This part roofs an outdoor wall box for an electricity meter and carries the hub through which the cables enter. Datum: hub axis and the roof's upper face.
- Hub: 84 mm opening; four 1/4-20 screws, 114 apart across the width and 60 front to back. A closing plate, hollow underneath 3 deep, 98 × 98 at the mouth and 92 × 92 at the top, may sit there instead.
- Box: 325.4 wide, rear face 60 behind the axis. Tabs 16 wide along both sides lie under the roof.
- Cover: 330 wide, front face 65 ahead of the axis, top edge 9.5 below the datum. Hold its top 4.5 mm from the front, yet let it drop out.
- Wall: 64.5 behind the axis; leave 3 of air.
- Rain must not run in at the hub or the edges.
- Mass 0.7 kg at most; 20,000 a year.

The cap has to shed rain, retain the cover and hold the hub screws. I stamp it from 1.52 mm galvanised steel, spot-weld it to the box's tabs and powder coat it. It weighs about 0.6 kg; 2 mm sheet would weigh nearly 0.8 kg and miss the limit.

All four edges turn down 14 mm, which is the cover's 9.5 mm depth plus the 4.5 mm lap. The front lip stands 0.8 mm ahead of the cover, and the sides clear it by 1.5 mm each. Front and back lips run the full 336 mm, so they cover the side lips' ends. A 1.5 mm gap stays at each corner, but it lies outside the cover and the box, and water that drips through falls outside them.

A rim 2 mm high round the opening keeps water on the roof from running in, and fits under the closing plate's 3 mm hollow. Bare sheet would give the hub screws 1.5 mm of thread, so collars drawn downward double it to 3.0 mm.

The rear lip has to lie behind the box to keep rain out. With the box 4.5 mm off the wall it would leave 4.5 − 1.52 = 2.98 mm of air, just short of the 3 mm asked, before paint. So I have asked the box's designer to raise the bosses round its wall screws from 4.5 to 4.7 mm; that leaves 4.7 − 1.52 = 3.18 mm, with room for the paint, and the cap keeps its shape.

The part in build123d (millimetres):

```python
"""Top cap. Lies flat, its top on z = 0, the hub at the origin and the front lip toward -y."""

from build123d import *

UP, DOWN = (Align.CENTER, Align.CENTER, Align.MIN), (Align.CENTER, Align.CENTER, Align.MAX)
T, R = 1.52, 1.5  # sheet, inside bend radius
BEND = T + R
FACE = 125  # front of the cover
CAP_W, CAP_D, LIP = 336, FACE + 0.8 + T, 14
MID = 60  # hub axis from the back of the box
HUB_D, HUB_RIM_D, HUB_RIM_H = 84, 90, 2  # 3-5/16 in hub opening
HUB_SCREWS = [(x, y) for x in (-57, 57) for y in (-30, 30)]
HUB_THREAD = 6.35
COLLAR_H = 1.5  # tapped collars


def bent(corners, t=T, r=R):
    """Section of a strip that is bent at the corners of its middle line, to one inside radius or one for each."""
    with BuildSketch() as section:
        with BuildLine():
            FilletPolyline(*corners, radius=[each + t / 2 for each in r] if isinstance(r, list) else r + t / 2)
        trace(line_width=t)
    return section.sketch


def emboss(d, h):
    Cone(d / 2 + h, d / 2, h, align=UP)
    with Locations((0, 0, -T)):
        Cone(d / 2 + h, d / 2, h, align=UP, mode=Mode.SUBTRACT)


def collar(d, h=COLLAR_H, t=T):
    Cylinder((d + t) / 2, h, align=UP)
    Cylinder(d / 2, 2 * (h + t), mode=Mode.SUBTRACT)


side, back, front = (CAP_W - T) / 2, MID + T / 2, MID - CAP_D + T / 2
with BuildPart() as cap:
    with BuildSketch(Plane.YZ):
        add(bent([(front, -LIP), (front, -T / 2), (back, -T / 2), (back, -LIP)]))
    extrude(amount=CAP_W / 2 - BEND, both=True)
    with BuildSketch(Plane.XZ.offset(-MID - T + BEND)):
        add(bent([(-side, -LIP), (-side, -T / 2), (side, -T / 2), (side, -LIP)]))
    extrude(amount=CAP_D + T - 2 * BEND)
    with Locations([(0, y, -BEND) for y in (front, back)]):  # full-width lips cover the side lips' ends, with a gap at each corner
        Box(CAP_W, T, LIP - BEND, align=DOWN)
    emboss(HUB_RIM_D, HUB_RIM_H)
    Hole(HUB_D / 2)
    with Locations([Pos(x, y, -T) * Rot(180, 0, 0) for x, y in HUB_SCREWS]):
        collar(HUB_THREAD)

result = cap.part
```
